- Where it works: inside the aluminium bearing tube of a drone's motor, between the outer rings of two ball bearings. It passes the preload from one to the other.
- Tube bore: 19.02 mm.
- Bearings: 19 mm outside. The facing ends of their outer rings are 20 mm apart, and the inner rings reach to 11.5 mm diameter.
- A wave washer, 15.5 mm inside and 18.8 outside, shares that gap and works at a height of 0.6 mm. It presses with 30 N.
- A sleeve 10.5 mm across turns inside at up to 5,000 rpm.
- The part goes in by hand from the tube's open end. The motor warms and cools with each flight.
- 400 a year are needed.

The length does the work here: 20 mm less the washer's 0.6 leaves 19.4 mm. The spacer is turned from 6061 because the tube is aluminium as well. Both grow alike as the motor warms, so the washer keeps its height and its 30 N.

The outside is 18.9 mm, which leaves 0.12 mm of play in the bore. It slides in by hand, yet can't tilt much over its length. The bore is 16 mm. One end face then touches only an outer ring and the other backs the washer over most of its width, while the turning sleeve keeps 2.75 mm all round.

Strength decides nothing: 30 N on 79 mm² is 0.4 MPa. The 1.45 mm wall is still stiff enough to turn and handle without going oval.

CAD program (FreeCAD, mm):

```python
"""Bearing spacer."""

import FreeCAD as App
import Part
from FreeCAD import Vector

WAVE_GAP = 0.6
LIP_BORE = 16
BEARING_D = 19
BEARING_W = 6
BEARING_Z = (5, 31)
SPIGOT_D = BEARING_D - 0.1
BEARING_GAP = BEARING_Z[1] - BEARING_Z[0] - BEARING_W
SPACER_L = BEARING_GAP - WAVE_GAP
outside = SPIGOT_D
bore = LIP_BORE
height = SPACER_L

ring = Part.makeCylinder(outside / 2, height)
ring = ring.cut(Part.makeCylinder(bore / 2, height + 2, Vector(0, 0, -1)))

result = ring
Part.show(result)
```
